- Soft link at the rear of a floating camera carrier on a small quadcopter.
- Datum: the underside of the frame plate.
- Frame plate: 2 mm thick, hole 1.8 mm, chamfered 0.25 mm on top.
- Carrier: from 7.5 to 9.0 mm, hole 1.8 mm, chamfered the same way. The carrier is a bar only 3.4 mm wide here, so the hole can't grow.
- Access is from above the carrier and, with fine pliers, into a gap of 6 mm below the plate; fingers don't reach between carrier and plate.
- It must hold the carrier down as well as up, without glue.
- Worst load: 0.5 N, a quarter of ten times the floating 20 g.
- Needed: 2,000 a year, two a craft.

Nothing can be pushed in from between the plates, so this is a pin that is pulled through from above. It is compression moulded in silicone, which thins as it is stretched and recovers afterwards.

A tail 1.4 mm thick passes both 1.8 mm holes freely. With the cone resting in the frame plate's hole, 5.4 - 3.2 = 2.2 mm of it shows below, where the tips of fine pliers can take it; once the pin is home, it hangs 5.4 mm below the plate. The cone behind it leads in the 2.6 mm body, first through the carrier and then, with its barb, through the plate.

Two 1.8 mm necks then sit in the holes. The shoulder above the plate is slanted to rest in the chamfer. The 2.6 mm body between the plates is the spring, about 5 mm long. On top, a flat head 3 mm wide and 0.6 mm thick stays above the carrier and keeps it from lifting off. In a knock the necks see 0.5 / 2.5 = 0.2 MPa.

The part in CadQuery (millimetres):

```python
"""Rear damper. A pull-through pin; Z is measured from the plate's underside. Its tail draws it down through the carrier, and later its barb through the plate. The head passes no hole."""

import cadquery as cq

PLATE_Z, PLATE_T = 21, 2
CARRIER_Z = 28.5
CARRIER_T = 1.5
DAMPER_BARB = 0.4
DAMPER_CONE = 2
HOLE_CHAMFER = 0.25
REAR_NECK = 1.8
PULL_TAIL = (1.4, 5.4)
ROUND = 0.4

neck, body, tail = REAR_NECK / 2, REAR_NECK / 2 + DAMPER_BARB, PULL_TAIL[0] / 2
under, top, tip = CARRIER_Z - PLATE_Z, CARRIER_Z + CARRIER_T - PLATE_Z, -PULL_TAIL[1]
head = body + 0.2

damper = (
    cq.Workplane("XZ")
    .moveTo(0, tip)
    .lineTo(tail - ROUND, tip)
    .tangentArcPoint((tail, tip + ROUND), relative=False)
    .lineTo(tail, -DAMPER_CONE)
    .lineTo(body, -0.3)
    .lineTo(body, 0)
    .lineTo(neck, 0)
    .lineTo(neck, PLATE_T - HOLE_CHAMFER)
    .lineTo(body, PLATE_T - HOLE_CHAMFER + DAMPER_BARB)
    .lineTo(body, under)
    .lineTo(neck, under)
    .lineTo(neck, top)
    .lineTo(head, top)
    .lineTo(head, top + 0.6 - ROUND)
    .tangentArcPoint((head - ROUND, top + 0.6), relative=False)
    .lineTo(0, top + 0.6)
    .close()
    .revolve(360, (0, 0, 0), (0, 1, 0))
)

result = damper
```
